This piece closes the rear of a single-use luer valve and takes the syringe. Heights are from its flange's underside, positive towards the syringe.

- Female luer lock: mouth 4.270–4.315 mm, 6% taper, 7.5 mm deep or more, hub 6.73 mm at most, two-start thread 7.8 mm across, lead 5 mm.
- Polycarbonate housing: head 11.9 mm across, its face at −0.15 mm; a tongue 9.9 to 10.8 mm across ends at +0.35 mm once joined. A pointed ridge on the tongue's end, 0.4 mm wide and 0.3 mm high, is there to be melted. The joint is permanent and leak-tight, without adhesive.
- A silicone flange, 9.8 mm across and 1.2 mm thick, lies on the housing's ledge at −1.7 mm and must be clamped tight. A slit membrane closes its middle.
- A tube 2.6 mm across, its end at −1.5 mm, pushes through the membrane. It narrows to 2.15 mm at that end, where its bore is 1.55 mm, and carries the liquid. It must be free to travel 4.3 mm and be stopped there.
- Loads: 3 bar inside, 35 N pull.

Yearly need: 5,000,000.

I mould it in polycarbonate, the housing's own material, so that the two can be welded ultrasonically. The groove leaves the tongue 0.1 mm of play on each side.

Inside the groove a short spigot reaches 0.5 mm down and meets the silicone flange. A ridge on it, 8.8 mm across and 0.3 mm high, bites a quarter of the flange's thickness and keys it against being pulled inwards.

The middle is a funnel, 5.6 narrowing to 5.3 mm. It leaves about 1.35 mm around the tube, room for the 0.7 mm lips of the membrane. Its floor at +2.8 mm stops the tube after 4.3 mm.

The luer socket starts at 4.29 mm and is 7.8 mm deep. Its 0.2 mm corner radius leaves 7.6 mm of true taper. A socket 7.6 mm deep would leave 7.4 mm, which is 0.1 mm short. The floor under the socket is 0.8 mm thick. The hub is 6.6 mm, with a wall of about 1.15 mm at the mouth. The thread's flanks slope and its crests are rounded, so side jaws can form most of it. Within about 37° of their parting line, though, the steep 5 mm lead would make plain flanks hook the jaws by up to 0.25 mm. There I trim the flanks parallel to the jaws' draw, which still leaves the crest 0.96 mm wide at its narrowest. The trim fits jaws that draw along Y and part at X, so the mould must be laid out that way. The neck steps out to a 12.2 mm flange over the housing's head.

CAD program (build123d, mm):

```python
"""Adapter. Heights are from its flange's underside, as in the brief; only HEAD_TOP, LEDGE_Z, PIERCER_TOP and ADAPTER_Z are from the valve's outlet end."""

from build123d import *

TAPER, CONE_L = 0.06, 7.8  # the corner at the socket's foot takes 0.2 of its depth
MOUTH_D = 4.29
LOCK_PITCH = 2.5
LOCK_STARTS = 2
HUB_D, THREAD_D, CREST_W, ROOT_W = 6.6, 7.8, 1.25, 1.7  # the inlet's thread
HEAD_TOP = 24.85
LEDGE_Z = 23.3
LEDGE_D = 9.9
TONGUE_D, TONGUE_H = 10.8, 0.5
SEAM = 0.15
FLANGE_D, FLANGE_H, FLANGE_ROUND, ADAPTER_H = 12.2, 1.7, 0.6, 11.4
NECK = [(8.3, FLANGE_H), (7.95, 3.05), (7.35, 3.35), (6.95, 4.55), (7.3, 4.8), (HUB_D, 6.5)]  # diameter, height
THREAD_Z, THREAD_CUT_Z, THREAD_TURN = 6.9, 6.75, -73
JAW_TRIM = [(2.4, 1.5), (3.25, 0.8), (4, 0.55), (4, 1.5)]  # distance from the axis, height over the ridge's middle at the parting line
FUNNEL_D, FUNNEL_TOP_D, WELD_PLAY = 5.6, 5.3, 0.1
CLAMP_D, CLAMP_W, CLAMP_H = 8.8, 0.6, 0.3  # ridge over the ledge, squeezes the silicone flange 25% and keys it
STROKE = 4.3  # the tube's travel to its stop, 0.4 more than the deepest hub on the valve's outlet pushes it
WAY_TOP_D = 1.55
PIERCER_TOP = 23.5
GASKET_H = 1.2
ADAPTER_Z = HEAD_TOP + SEAM
SPIGOT_L = ADAPTER_Z - LEDGE_Z - GASKET_H
FLOOR_Z = PIERCER_TOP + STROKE - ADAPTER_Z
LOCK_LEAD = LOCK_PITCH * LOCK_STARTS
PARTING_Z = THREAD_Z - LOCK_LEAD * THREAD_TURN / 360  # where the thread first crosses the side jaws' parting line


def corners(sketch, *points):
    """The corners of a sketch that lie at these points."""
    return [sketch.vertices().sort_by_distance(point)[0] for point in points]


def ridge(root_r, crest_r, root_w, crest_w, lead, turns, edge=0):
    """A right-hand helical ridge that starts on +X at z = 0, as half turns. edge rounds its crest."""
    outline = [(root_r, -root_w / 2), (crest_r, -crest_w / 2), (crest_r, crest_w / 2), (root_r, root_w / 2)]
    with BuildPart() as half:
        with BuildLine() as path:
            Helix(lead, lead / 2, root_r)
        with BuildSketch(Plane.XZ) as section:
            with BuildLine():
                Polyline(*outline, close=True)
            make_face()
            if edge:
                fillet(corners(section, *outline[1:3]), edge)
        sweep(path=path.line, is_frenet=True)
    return [Pos(0, 0, k * lead / 2) * Rot(0, 0, 180 * k) * half.part for k in range(round(2 * turns))]


groove_in, groove_out, groove_z = LEDGE_D / 2 - WELD_PLAY, TONGUE_D / 2 + WELD_PLAY, TONGUE_H - SEAM
neck, socket_foot = [(d / 2, z) for d, z in NECK], ((MOUTH_D - TAPER * CONE_L) / 2, ADAPTER_H - CONE_L)
with BuildPart() as trim:  # takes off what would hook a side jaw; the jaws draw along Y and part at X
    with BuildSketch(Plane.XZ.offset(0.3)):
        with BuildLine():
            Polyline(*JAW_TRIM, close=True)
        make_face()
    extrude(amount=-THREAD_D / 2)
with BuildPart() as thread:  # lock thread, ISO 594-2
    with Locations((0, 0, THREAD_Z)), PolarLocations(0, LOCK_STARTS, THREAD_TURN):
        add(ridge(HUB_D / 2 - 0.1, THREAD_D / 2, ROOT_W, CREST_W, LOCK_LEAD, 1.5, edge=0.15))
    split(bisect_by=Plane.XY.offset(ADAPTER_H), keep=Keep.BOTTOM)
    split(bisect_by=Plane.XY.offset(THREAD_CUT_Z))
    for hook in (trim.part, Rot(180, 0, 0) * trim.part):  # the upper flank on one side of the parting line, the lower on the other
        with Locations((0, 0, PARTING_Z), (0, 0, PARTING_Z + LOCK_PITCH)), PolarLocations(0, 2):
            add(hook, mode=Mode.SUBTRACT)
with BuildPart() as adapter:
    with BuildSketch(Plane.XZ) as section:
        with BuildLine():
            Polyline((FLANGE_D / 2, 0), (FLANGE_D / 2, FLANGE_H), *neck, (HUB_D / 2, ADAPTER_H),
                     (MOUTH_D / 2, ADAPTER_H), socket_foot,  # female cone, ISO 594-1
                     (WAY_TOP_D / 2, ADAPTER_H - CONE_L), (WAY_TOP_D / 2, FLOOR_Z), (FUNNEL_TOP_D / 2, FLOOR_Z),  # floor, stops the tube
                     (FUNNEL_D / 2, -SPIGOT_L), ((CLAMP_D - CLAMP_W) / 2, -SPIGOT_L),  # the spigot backs the silicone flange
                     (CLAMP_D / 2 - CLAMP_W / 4, -SPIGOT_L - CLAMP_H), (CLAMP_D / 2 + CLAMP_W / 4, -SPIGOT_L - CLAMP_H),  # clamping ridge
                     ((CLAMP_D + CLAMP_W) / 2, -SPIGOT_L), (groove_in, -SPIGOT_L),
                     (groove_in, groove_z), (groove_out, groove_z), (groove_out, 0), close=True)  # weld groove
        make_face()
        fillet(corners(section, (FLANGE_D / 2, FLANGE_H)), FLANGE_ROUND)
        fillet(corners(section, *neck[:-1], socket_foot, (FUNNEL_TOP_D / 2, FLOOR_Z), (FUNNEL_D / 2, -SPIGOT_L)), 0.2)
    revolve(axis=Axis.Z)
    add(thread)

result = adapter.part
```
